Needed: the shaft of a 46 Nm peak, 4000 rpm servomotor that drives a robot's shoulder reducer. Positions are in mm from the motor's mounting face, positive to the rear.

- Input gear: bore 22, from -46 to -11.5, 6 mm key, held by an M8 bolt that reaches in to -31.
- Lip seal for 24 mm, between -8 and -1, with oil in front.
- Bearings: 6205 (bore 25) from 9 to 24, fitted from the front; 6204 (bore 20) from 164 to 178, fitted from the rear.
- Rotor: bore 30, from 42 to 138, pressed on from the rear.
- Brake hub: bore 18, from 184 to 214, 6 mm key, 12 Nm.
- Encoder hub: bore 10 with a flat, from 217, drawn against a shoulder by an M4 screw.
- 600 a year.

Working from the middle outwards, every seat has to be smaller than the one before it, or the parts will not slide on. The largest diameter, 36 mm, stops the rotor at 42. To the rear the steps go 30, 27, 20, 18 and 10. To the front they go 25, 24 and 22, so the 6205 passes over the seal's track without touching it.

42CrMo4 is turned from both ends. It can be hardened locally on the seal's track, and that track, the bearing seats and the rotor seat are then ground. A cone from 22 to 24 mm leads the seal's lip on. A grinding wheel can't reach into a square corner, and would leave a ridge there. So the two bearing seats and the rotor seat each have a groove at their shoulder, at 24, 164 and 42. It is 2 mm wide and 0.3 mm deep, with 0.3 mm radii in its corners.

The weakest section in the drive is the nose with its 3.5 mm keyway and M8 hole. Taken as an 18.5 mm round, it has about 38 MPa of shear at 46 Nm. The groove at 24 leaves a 24.4 mm round, which has about 16 MPa.

The M8 thread is 17 deep. At the rear, the 10 mm end has a flat 4.2 mm from the axis and an M4 thread 9 deep.

The part in build123d (millimetres):

```python
"""Motor shaft."""

from build123d import *

PITCH = {3: 0.5, 4: 0.7, 5: 0.8, 6: 1, 8: 1.25, 10: 1.5, 12: 1.75, 20: 1.5, 25: 1}  # by thread size; this shaft uses M4 and M8
FRONT_L, STACK_L, REAR_L = 40, 100, 42
FRONT_BEARING_Z = 9
REAR_BEARING_Z = 24
MOTOR_SEAL = (24, 40, 7)
REAR_Z = FRONT_L + STACK_L
BRAKE_Z = REAR_Z + REAR_L
BRAKE_L = 36
ENCODER_Z = BRAKE_Z + BRAKE_L
ENCODER_SEAT_L = 12
ENCODER_FLAT = 4.2
ENCODER_THREAD_L = 9
SHAFT_NOSE, SHAFT_NOSE_D, SHAFT_THREAD_L, ROTOR_Z = -46, 22, 17, FRONT_L + 2
DRIVE_KEY, DRIVE_KEY_Z = (6, 6, 28), -28
BRAKE_KEY, BRAKE_KEY_Z, BRAKE_SEAT_D = (6, 6, 20), BRAKE_Z + 18, 18
GRIND_W, GRIND_DEPTH = 2, 0.3  # grooves that the grinding wheel runs out into
BEARINGS = {"608": (8, 22, 7), "6204": (20, 47, 14), "6205": (25, 52, 15), "6902": (15, 28, 7), "7005": (25, 47, 12), "7908": (40, 62, 12)}
UP = (Align.CENTER, Align.CENTER, Align.MIN)
DOWN = (Align.CENTER, Align.CENTER, Align.MAX)


def above(z):
    """A face at height z that looks up."""
    return Plane.XY.offset(z)


def below(z):
    """A face at height z that looks down; its y is mirrored."""
    return Plane((0, 0, z), x_dir=(1, 0, 0), z_dir=(0, 0, -1))


def section(points):
    """Half section of a turned shape from (r, z); a third number is the radius of the arc that ends there."""
    with BuildSketch(Plane.XZ) as half:
        with BuildLine():
            for a, b in zip(points, [*points[1:], points[0]]):
                if len(b) > 2:
                    RadiusArc(a[:2], b[:2], b[2])
                else:
                    Line(a[:2], b[:2])
        make_face()
    return half.sketch


def holes(face, points, d, depth):
    with Locations(face), Locations(*points):
        Cylinder(d / 2, depth, align=DOWN, mode=Mode.SUBTRACT)


def tapped(face, points, d, depth):
    """Blind threads, with the core hole three pitches deeper."""
    holes(face, points, d, depth)
    holes(face, points, d - PITCH[d], depth + 3 * PITCH[d])


def keyway(z, r, key):
    """DIN 6885 keyway on the +x side of a shaft of radius r."""
    with BuildSketch(Plane((r, 0, z), x_dir=(0, 0, 1), z_dir=(1, 0, 0))) as slot:
        SlotOverall(key[2], key[0])
    extrude(slot.sketch, amount=-(key[1] / 2 + 0.5), mode=Mode.SUBTRACT)


def grinding_groove(r, z):
    """Points of a groove in a seat of radius r, from z upward; its corners are as round as it is deep."""
    floor, end = r - GRIND_DEPTH, z + GRIND_W
    return [(r, z), (floor, z + GRIND_DEPTH, GRIND_DEPTH), (floor, end - GRIND_DEPTH), (r, end, GRIND_DEPTH)]


FRONT_SEAT_END = FRONT_BEARING_Z + BEARINGS["6205"][2]
REAR_SEAT_Z = REAR_Z + REAR_BEARING_Z
NOSE_R, TRACK_R, TRACK_FROM, TRACK_TO = SHAFT_NOSE_D / 2 - 0.01, MOTOR_SEAL[0] / 2 - 0.01, -8.5, FRONT_BEARING_Z - 2  # the hardened track lies below the bearing's seat, so the bearing passes clear of it
MOTOR_SHAFT = [(0, SHAFT_NOSE), (NOSE_R - 0.5, SHAFT_NOSE), (NOSE_R, SHAFT_NOSE + 0.5), (NOSE_R, TRACK_FROM - 2.5), (TRACK_R, TRACK_FROM), (TRACK_R, TRACK_TO), (12.505, FRONT_BEARING_Z - 0.5), *grinding_groove(12.505, FRONT_SEAT_END - GRIND_W),
               (16, FRONT_SEAT_END), (16, FRONT_SEAT_END + 2), (18, FRONT_SEAT_END + 4), (18, ROTOR_Z), *grinding_groove(15.015, ROTOR_Z), (15.015, REAR_Z - 2), (13.5, REAR_Z), (13.5, REAR_SEAT_Z), *grinding_groove(10.005, REAR_SEAT_Z), (10.005, REAR_SEAT_Z + 14), (8.99, REAR_SEAT_Z + 15.5), (8.99, ENCODER_Z - 1), (4.99, ENCODER_Z - 1), (4.99, ENCODER_Z + ENCODER_SEAT_L - 0.5), (4.49, ENCODER_Z + ENCODER_SEAT_L), (0, ENCODER_Z + ENCODER_SEAT_L)]

with BuildPart() as shaft:
    revolve(section(MOTOR_SHAFT), Axis.Z)
    keyway(DRIVE_KEY_Z, SHAFT_NOSE_D / 2, DRIVE_KEY)
    keyway(BRAKE_KEY_Z, BRAKE_SEAT_D / 2, BRAKE_KEY)
    with Locations((ENCODER_FLAT + 1, 0, ENCODER_Z)):
        Box(2, 10, ENCODER_SEAT_L, align=UP, mode=Mode.SUBTRACT)
    tapped(below(SHAFT_NOSE), [(0, 0)], 8, SHAFT_THREAD_L)
    tapped(above(ENCODER_Z + ENCODER_SEAT_L), [(0, 0)], 4, ENCODER_THREAD_L)

result = shaft.part
```
